- Joins the left frame rods of a small rover and holds the fixed axle on which its left suspension arm swings. One a year, used indoors.
- Datum: the swing axis at the body's middle; x forward, y left, z up.
- Rods along x, 8 mm: (y 60, z 26), (92, 13), (92, -52). M3 screws enter from below: first rod at x -12 and 22, third at x 0.
- Cross rod, 8 mm, along y at x -45, z -41, ending at y 96; its M3 cross thread runs along x at y 90.5.
- Axle: 14 mm spigot from y 99 to 68, between a 19 mm flange and an 18 mm washer.
- The arm's hub starts at y 101. Its notch, 140° round the bottom, radius 10.1 to 18, 6.4 deep, must stop the arm at ±25°.
- Six motor leads come down at y 76, four behind the axle and two ahead; plugs 5.9 × 4.8.
- Load: 332 N along x at y 113, with 60 N upward at y 256.
- Upper rods are occupied behind x -38 and ahead of x 55.

The axle's overhung load decides this block. About the spigot's middle, 332 N and 60 N make 9.8 and 10.4 N m, together 14.2 N m. Over 14 × 31 mm that presses 6 × 14,200 / (14 × 31²) = 6.3 MPa, and the direct load adds 0.8. PETG bears that for a moment. A bore only as long as the 14 mm side wall would see about 28 MPa, too near what a print bears. A cone, 36 to 22 mm across, therefore carries the bore inward to y 68.

It is a single filament print, built along the rods so that their 8.3 mm holes come out round. The axle's bore is reamed 0.03 mm under size for a press fit.

An ear runs back along the low rod to x -53. It takes the cross rod in a blind hole 11 mm deep, with a screw from behind. A 90° dog stands 8 mm out from the side and meets the notch's ends after 25° each way. Two 8 mm ports let the plugs through, which are 7.6 mm corner to corner.

CAD program (CadQuery, mm):

```python
"""Pivot block left."""

import math
import cadquery as cq

LEAD = 0.5
CLEAR_D = 3.4
TIGHT = 0.03  # the axle's bore is reamed this much under size
AXLE_SPIGOT_D = 14
DOG_R = (10.5, 16.2)
DOG_ARC = 90
DOG_L = 8
ROD_HOLE_D = 8.3
ROD_LOBE = 14
INNER_ROD, OUTER_ROD, LOW_ROD = (60, 26), (92, 13), (92, -52)  # y, z
INSIDE_Y, SIDE_Y, WALL_Y = INNER_ROD[0] - ROD_LOBE / 2, OUTER_ROD[0] + ROD_LOBE / 2, OUTER_ROD[0] - ROD_LOBE / 2
TOP_Z, UNDER_Z, KEEL_Z = INNER_ROD[1] + ROD_LOBE / 2, INNER_ROD[1] - ROD_LOBE / 2, LOW_ROD[1] - ROD_LOBE / 2
CREST_Y, EAVE_Z = 65, 19
CROSS_DEEP = 11
PIVOT_SPAN, PIVOT_BOSS_Y, PIVOT_BOSS_D = (-37, 46), 68, (36, 22)
MID_ROD, MID_ROD_PIN, MID_LOBE = (-45, -41), WALL_Y + CROSS_DEEP / 2, 8
PORT_X, PORT_Y, PORT_D = (-25, 36), 76, 8
INNER_PINS = (-12, 22)  # M3 screws into the rods
LOW_PINS = (0,)


def bore(mouth, way, d, deep, through=False):
    """A hole from the mouth downward, against the way it faces, with a lead-in at each open end."""
    r = d / 2
    foot = [(r + LEAD, -deep), (r, LEAD - deep)] if through else [(r, -deep)]
    hole = (
        cq.Workplane("XZ")
        .polyline([(0, 0), (0, -deep), *foot, (r, -LEAD), (r + LEAD, 0)])
        .close()
        .revolve(360, (0, 0, 0), (0, 1, 0))
    )
    return cq.Workplane(obj=hole.val().moved(cq.Location(cq.Plane(origin=mouth, normal=way))))


def stop_dog():
    """Reaches across a pivot's gap into the notch."""
    inner, outer = DOG_R
    s, c = math.sin(math.radians(DOG_ARC / 2)), math.cos(math.radians(DOG_ARC / 2))
    return (
        cq.Workplane("XZ", origin=(0, SIDE_Y, 0))
        .moveTo(-inner * s, -inner * c)
        .threePointArc((0, -inner), (inner * s, -inner * c))
        .lineTo(outer * s, -outer * c)
        .threePointArc((0, -outer), (-outer * s, -outer * c))
        .close()
        .extrude(-DOG_L)
    )


def shoulder(back, front, down_to):
    """The body on the left: it slopes from the inner rod to the outer one, and runs down the side."""
    return (
        cq.Workplane("YZ", origin=(back, 0, 0))
        .polyline([
            (INSIDE_Y, UNDER_Z),
            (INSIDE_Y + ROD_LOBE, UNDER_Z),
            (WALL_Y, OUTER_ROD[1] - 2),
            (WALL_Y, down_to),
            (SIDE_Y, down_to),
            (SIDE_Y, EAVE_Z),
            (CREST_Y, TOP_Z),
            (INSIDE_Y, TOP_Z),
        ])
        .close()
        .extrude(front - back)
        .edges("|X")
        .fillet(1.5)
    )


def rod_socket(axis, mouth, floor):
    """The hole for a long rod, from x = mouth to x = floor."""
    return bore((mouth, *axis), (1, 0, 0), ROD_HOLE_D, mouth - floor, True)


def pin_holes(axis, stations):
    """The ways for M3 screws from below into a rod."""
    return (
        cq.Workplane("XY", origin=(0, 0, axis[1]))
        .pushPoints([(x, axis[0]) for x in stations])
        .circle(CLEAR_D / 2)
        .extrude(-(ROD_LOBE / 2 + 1))
    )


def make_pivot_block_left():
    """Slides on the three rods of a side and holds the rocker's axle."""
    back, front = PIVOT_SPAN
    lobe = MID_ROD[0] - MID_LOBE

    ear = (
        cq.Workplane("XY", origin=(lobe, WALL_Y, KEEL_Z))
        .box(back + 2 - lobe, ROD_LOBE, MID_ROD[1] + MID_LOBE - KEEL_Z, centered=False)
        .edges("<X and >Z")
        .fillet(5)
    )
    boss = cq.Workplane(obj=cq.Solid.makeCone(
        PIVOT_BOSS_D[0] / 2,
        PIVOT_BOSS_D[1] / 2,
        WALL_Y - PIVOT_BOSS_Y,
        cq.Vector(0, WALL_Y, 0),
        cq.Vector(0, -1, 0),
    ))
    mid_pin = (
        cq.Workplane("YZ", origin=(lobe, MID_ROD_PIN, MID_ROD[1]))
        .circle(CLEAR_D / 2)
        .extrude(MID_LOBE)
    )
    # the motor leads come in here
    ports = (
        cq.Workplane("XY", origin=(0, 0, OUTER_ROD[1] - 5))
        .pushPoints([(x, PORT_Y) for x in PORT_X])
        .circle(PORT_D / 2)
        .extrude(TOP_Z)
    )

    return (
        shoulder(back, front, KEEL_Z)
        .union(ear)
        .union(boss)
        .cut(rod_socket(INNER_ROD, front, back))
        .cut(rod_socket(OUTER_ROD, front, back))
        .cut(rod_socket(LOW_ROD, front, lobe))
        .cut(bore((MID_ROD[0], WALL_Y, MID_ROD[1]), (0, -1, 0), ROD_HOLE_D, CROSS_DEEP))
        .cut(mid_pin)
        .cut(pin_holes(INNER_ROD, INNER_PINS))
        .cut(pin_holes(LOW_ROD, LOW_PINS))
        .cut(bore((0, SIDE_Y, 0), (0, 1, 0), AXLE_SPIGOT_D - TIGHT, SIDE_Y - PIVOT_BOSS_Y, True))
        .union(stop_dog())
        .cut(ports)
    )


result = make_pivot_block_left()
```
